The top of a release head has two jobs: to steer the head into its dock, and to hang it on a rope swivel.

Heights count from the joint with the body below. The body is 200 mm outside, with a 176 mm bore open for 27 mm. Four M10 tie rods come up at 72 mm radius, at 18, 126, 198 and 306°, and must end in this part. Inside, a stack of bearing and springs 80 mm across reaches from 50 to 140 mm and pushes upward with 7 kN. Its 40 mm spindle leaves at the top in a plain bush, 44 mm outside and 40 mm long. A sleeve of 78 mm diameter starts at 222 mm.

The dock has a 224 mm mouth and a 200.4 mm bore. A swinging head may arrive 60 mm off centre. Clean, in vacuum. Make one a year.

To catch a 60 mm error, the tip must be small: 84 mm across in a 224 mm mouth allows (224 − 84) / 2 = 70 mm. From there the side widens to 156 mm at a knee, 95 mm up, and to 200 mm near the joint. It is all round work, so I turn it from aluminium bar, which keeps the head light. At 60 mm off centre the tip's outer rim reaches 42 + 60 = 102 mm from the dock's axis, more than the bore's 100.2 mm. Left sharp, it would scrape the dock on its way in, so I round it to 3 mm.

An 80.4 mm bore from below takes the swivel stack and ends in a shoulder at 140 mm. The wall there is about 25 mm thick, and 7 kN over some 8,200 mm² is under 1 MPa. Above it a 44 mm bore holds the bush at the very top, where it steadies the spindle best. The cone ends at 220 mm, 2 mm below the sleeve.

A pilot 175.9 mm across and 26 mm long centres it in the body. The tie rods get M10 threads 27 mm deep, because aluminium needs the length; each carries about 1.8 kN.

The part in FreeCAD (millimetres):

```python
"""Cone. It houses the swivel, and leads the head into the dock."""

import math
import FreeCAD as App
import Part
from FreeCAD import Vector

PITCH = {3: 0.5, 4: 0.7, 5: 0.8, 6: 1, 8: 1.25, 10: 1.5, 12: 1.75, 16: 2, 24: 3}
LEAD_IN = 0.5
HOUSING_SCREW_R = 72
PILOT_D = 176
BODY_D = 200
CONE_Z, CONE_KNEE, CONE_TOP, CONE_TIP_D, CONE_PILOT = 790, (156, 885), 1010, 84, 26
CONE_TIP_ROUND = 3  # the tip's outer rim slides on the dock's mouth
TIE_ROD_ANGLES = (18, 126, 198, 306)
TIE_ROD_DEPTH = 25
SWIVEL_BORE = 80.4
SWIVEL_Z = 930
BUSH = (44, 40)
UP = Vector(0, 0, 1)


def polar(radius, angle):
    return radius * math.cos(math.radians(angle)), radius * math.sin(math.radians(angle))


def tapped(d, depth, point, way):
    """A blind thread, drilled three pitches deeper."""
    pitch = PITCH[d]
    thread = Part.makeCylinder(d / 2, depth, point, way)
    drill = Part.makeCylinder((d - pitch) / 2, depth + 3 * pitch, point, way)
    return thread.fuse(drill)


def half_section(points):
    """The face of a turned piece, from (radius, height) points."""
    corners = [Vector(r, 0, z) for r, z in points]
    return Part.Face(Part.makePolygon(corners + corners[:1]))


def broken(points, c=LEAD_IN):
    """The same section with a chamfer on each square outer corner."""
    out = []
    for before, here, after in zip(points[-1:] + points[:-1], points, points[1:] + points[:1]):
        corner = Vector(here[0], here[1], 0)
        a = corner - Vector(before[0], before[1], 0)
        b = Vector(after[0], after[1], 0) - corner
        if a.cross(b).z > 0 and abs(a.dot(b)) < 1e-6 and min(a.Length, b.Length) > 2.5 * c:
            for p in (corner - a * (c / a.Length), corner + b * (c / b.Length)):
                out.append((p.x, p.y))
        else:
            out.append(here)
    return out


TIE_ROD_POINTS = [polar(HOUSING_SCREW_R, angle) for angle in TIE_ROD_ANGLES]
PILOT_R = PILOT_D / 2 - 0.05
CONE_H = CONE_TOP - CONE_Z
CONE_SECTION = broken([(SWIVEL_BORE / 2, -CONE_PILOT), (PILOT_R, -CONE_PILOT), (PILOT_R, 0), (BODY_D / 2, 0), (BODY_D / 2, 4), (CONE_KNEE[0] / 2, CONE_KNEE[1] - CONE_Z), (CONE_TIP_D / 2, CONE_H),
                       (BUSH[0] / 2, CONE_H), (BUSH[0] / 2, SWIVEL_Z - CONE_Z), (SWIVEL_BORE / 2, SWIVEL_Z - CONE_Z)])

cone = half_section(CONE_SECTION).revolve(Vector(0, 0, 0), UP, 360)
top_edges = [e for e in cone.Edges if abs(e.CenterOfMass.z - CONE_H) < 1e-3]
cone = cone.makeFillet(CONE_TIP_ROUND, [max(top_edges, key=lambda e: e.Length)])
cone = cone.cut([tapped(10, TIE_ROD_DEPTH + 2, Vector(x, y, -CONE_PILOT), UP) for x, y in TIE_ROD_POINTS])

result = cone
Part.show(result)
```
